Under a window robot, suction must not leak between the body and a turning disc. Design the seal for that gap; 100,000 a year. Heights in mm from the glass, radii from the disc's axis.

- The body's flat underside is at 21. A low bead on it, inner radius 51.6, can centre the seal. A suction port inside reaches out to radius 48 and must stay open.
- The disc's upper side is at 16 and smooth from radius 51 to 57.
- Spring arms on the disc stand up to 18.2 between radius 47.4 and 49.5, and pass under the seal.
- The disc can rise by up to 0.9 under suction.
- The room inside is 3,200 Pa below the air outside.
- 70 rpm, damp, some grit and detergent.
- The drive can spare 0.23 N m for its drag.

Drag decides here, so the seal is a thin lip and not a squeezed ring. NBR stands up to wear and detergent, and a shut mould gives the lip a clean edge.

A flat foot from radius 48.5 to 51.5 is glued to the body inside the bead, clear of the port. It is 1.2 mm thick, so the disc's arms pass 1.6 mm below it, and still 0.7 mm when the disc rises.

From the foot a lip about 0.8 mm thick slants outwards and down to radius 55, on the disc's smooth rim. It is moulded 0.5 mm too low and so starts with a light preload. The outside air then presses on its back and closes it harder as suction grows. Bending the lip by 0.5 mm takes an estimated 2 N, and the air adds 5 N. With 7 N in all and a friction of 0.6, drag is 7 x 0.6 x 0.055 = 0.23 N m, which uses up the limit.

When the disc rises by 0.9 mm, the lip is bent by 1.4 mm and presses with about 2 x 1.4 / 0.5 = 5.6 N. Drag is then 10.6 x 0.6 x 0.055 = 0.35 N m, half as much again as the drive can spare, so the lip as drawn is too stiff. Before the mould is made, the lip must be thinned from 0.8 to 0.5 mm. Its stiffness goes with the cube of its thickness, so bending falls to 5.6 x (0.5 / 0.8)^3 = 1.4 N and drag to 6.4 x 0.6 x 0.055 = 0.21 N m. That leaves little to spare, and it has to be measured with the disc risen.

The model, in build123d:

```python
"""Lip seal."""

from build123d import *

BELLY_Z = 21
DISC_TOP = 16
SEAL_R, SEAL_W, SEAL_T, SEAL_LIP_R, SEAL_TIP, SEAL_PRELOAD = 48.5, 3, 1.2, 55.5, 0.6, 0.5


def outline(*points, plane=Plane.XY):
    """A closed outline through (u, v) or (u, v, corner radius)."""
    with BuildSketch(plane) as sketch:
        with BuildLine():
            Polyline([p[:2] for p in points], close=True)
        make_face()
        for u, v, radius in (p for p in points if len(p) == 3):
            fillet(sketch.vertices().sort_by_distance((u, v, 0))[0], radius)
    return sketch.sketch


def profile(*points):
    """A half section through (radius, height)."""
    return outline(*points, plane=Plane.XZ)


def turned(*points, at=(0, 0), mode=Mode.ADD):
    """A half section revolved about an upright axis."""
    revolve(Pos(*at) * profile(*points), Axis((*at, 0), (0, 0, 1)), mode=mode)


out, root, tip = SEAL_R + SEAL_W, BELLY_Z - SEAL_T, DISC_TOP - SEAL_PRELOAD
with BuildPart() as seal:
    turned((SEAL_R, BELLY_Z), (out, BELLY_Z), (out, root), (SEAL_LIP_R, tip + SEAL_TIP), (SEAL_LIP_R - SEAL_TIP, tip), (out - 2 * SEAL_TIP, root), (SEAL_R, root))

result = seal.part
```
